This bracket holds the upper hinge pin of a vacuum chamber's door; 300 a year. Datums: pin axis, panel face, top of the thrust washer below the bracket.

- Panel: 3.5 mm thick, with 4.5 mm holes 6 left and 17 right of the pin, 11.3 up, reached from behind.
- Pin: 4 mm, upright, 18 out. It must float 1.3 outward and 0.5 inward, so the door can settle on its seal.
- Door: 12 thick, its back 12 out when shut. Its notch leaves 9 mm right of the pin.
- At 105 degrees open, the door's back must lie flat on a stop. Its heel reaches 11.5 past the pin and begins 0.8 below the datum.
- A 40 N hand pushes the open door 185.5 from the pin; a second bracket shares this.
- A 12 x 3 magnet, 17 right, faces the door, 10.5 out.
- Without its seal, the door must land before the glass, 11.2 out.

Pin, open stop, magnet and landing face all need fixed places relative to one another, so one block of 6061 is milled to carry them, then anodised.

The pin runs in a slot 5.8 x 4.2 mm, long way square to the panel. That gives the 1.3 and 0.5 mm of float, with only 0.1 a side across it.

A lug reaches 10 mm below the bracket, behind the door's heel. Its face leans 15 degrees, so a door opened to 105 lies flat on it. The contact is about 9.9 mm from the pin: 40 x 185.5 / 9.9 = 750 N, or 375 N for each bracket. Over 3.3 x 8.9 mm this is 13 MPa. The force pushes the pin mainly across its slot. The screws don't see the 375 N, but they hold its moment, 20 x 0.1855 = 3.7 N m.

The foot is 11.6 thick, so a door without its seal stops 0.4 short of the glass. The magnet sits 1.1 below that face and takes no blow. Beneath it, 7.5 mm of metal holds the second M4 thread.

CAD program (build123d, mm):

```python
"""Upper hinge bracket.

x runs to the right from the pin, z out from the panel, and y up from the screws' height, 11.3 above the thrust washer.
The lower bracket is drawn first, then mirrored; DOWN points to the panel.
"""

import math
from build123d import *

DOWN = (0, 0, -1)
LEFT = (-1, 0, 0)
RIGHT = (1, 0, 0)
FRONT = (0, -1, 0)
BACK = (0, 1, 0)
COARSE = {2.5: 0.45, 3: 0.5, 4: 0.7}
DOOR_T = 12
DOOR_GAP = 12  # from the panel to the door's back
RIM_GAP = 0.8
DOOR_SWING = 105
PIN_Y = -DOOR_GAP - DOOR_T / 2
PIN_D = 4
BRACKET_H, BRACKET_OUT, BRACKET_LEFT, BRACKET_RIGHT, BRACKET_FOOT_L = 22, DOOR_GAP + DOOR_T, -12, 6, 25
BRACKET_FOOT_T = DOOR_GAP - RIM_GAP / 2  # a door without its seal lands on this foot, short of the glass
BRACKET_R = 3.5
STOP_L, STOP_RIGHT = 10, 18  # the lug on each bracket's foot on which the open door's heel lies flat
BRACKET_SCREW_XS, BRACKET_TAP = (-6, 17), 8.5  # a magnet lies over the second screw
FLOAT_OUT, FLOAT_IN = 1.3, 0.5  # the door floats: 1 out on the unsqueezed seal, and the rest for the scatter of the glass's place
PIN_SLOT_W, PIN_SLOT_L = PIN_D + 0.2, PIN_D + FLOAT_OUT + FLOAT_IN
MAGNET_D = 12
MAGNET_FIT = 0.1
MAGNET_SEAT = 7.5  # from the panel
UNDER = (Align.CENTER, Align.CENTER, Align.MAX)


def facing(way, at=(0, 0, 0), spin=0):
    """A place whose z points that way; its y lies along +z if the way is square to z."""
    across = {BACK: LEFT, RIGHT: BACK, LEFT: FRONT}.get(way, RIGHT)
    return Plane(at, across, way).location * Rot(0, 0, spin)


def outline(*points, plane=Plane.XZ):
    """A closed section; on XZ its points are (x, distance from the panel)."""
    with BuildSketch(plane) as section:
        with BuildLine():
            Polyline(*points, close=True)
        make_face()
    return section.sketch


def bore(places, d, depth):
    """Flat-bottomed holes, down from each place."""
    with Locations(*places):
        Cylinder(d / 2, depth, align=UNDER, mode=Mode.SUBTRACT)


def tap(places, d, depth):
    """Blind tapped holes, drilled 1.5 pitches deeper than the thread."""
    bore(places, d, depth)
    bore(places, d - COARSE[d], depth + 1.5 * COARSE[d])


def stop_x(z):
    """Where the open door's back lies at that distance from the panel, measured from the pin."""
    lean = math.radians(DOOR_SWING - 90)
    return DOOR_T / 2 / math.cos(lean) - (PIN_Y + z) * math.tan(lean)


def stop_section():
    return outline((stop_x(0), 0), (STOP_RIGHT, 0), (STOP_RIGHT, BRACKET_FOOT_T), (stop_x(BRACKET_FOOT_T), BRACKET_FOOT_T))


def make_hinge_bracket():
    magnet = [(BRACKET_SCREW_XS[1], 0, BRACKET_FOOT_T)]
    with BuildPart() as bracket:
        with BuildSketch(Plane.XZ) as side:
            with Locations((BRACKET_LEFT, 0)):
                Rectangle(BRACKET_RIGHT - BRACKET_LEFT, BRACKET_OUT, align=Align.MIN)
                Rectangle(BRACKET_FOOT_L - BRACKET_LEFT, BRACKET_FOOT_T, align=Align.MIN)
            fillet(side.vertices().sort_by_distance((BRACKET_RIGHT, BRACKET_OUT))[0], BRACKET_R)
            fillet(side.vertices().sort_by_distance((BRACKET_RIGHT, BRACKET_FOOT_T))[0], BRACKET_R)
            with Locations((0, (FLOAT_OUT - FLOAT_IN) / 2 - PIN_Y)):
                SlotOverall(PIN_SLOT_L, PIN_SLOT_W, rotation=90, mode=Mode.SUBTRACT)
        extrude(amount=BRACKET_H / 2, both=True)
        extrude(stop_section(), BRACKET_H / 2 + STOP_L, BACK)
        tap([facing(DOWN, (BRACKET_SCREW_XS[0], 0, 0))], 4, BRACKET_TAP)
        bore(magnet, MAGNET_D + MAGNET_FIT, BRACKET_FOOT_T - MAGNET_SEAT)
        bore(magnet, 4, BRACKET_FOOT_T)
    return bracket.part


result = mirror(make_hinge_bracket(), Plane.XZ)
```
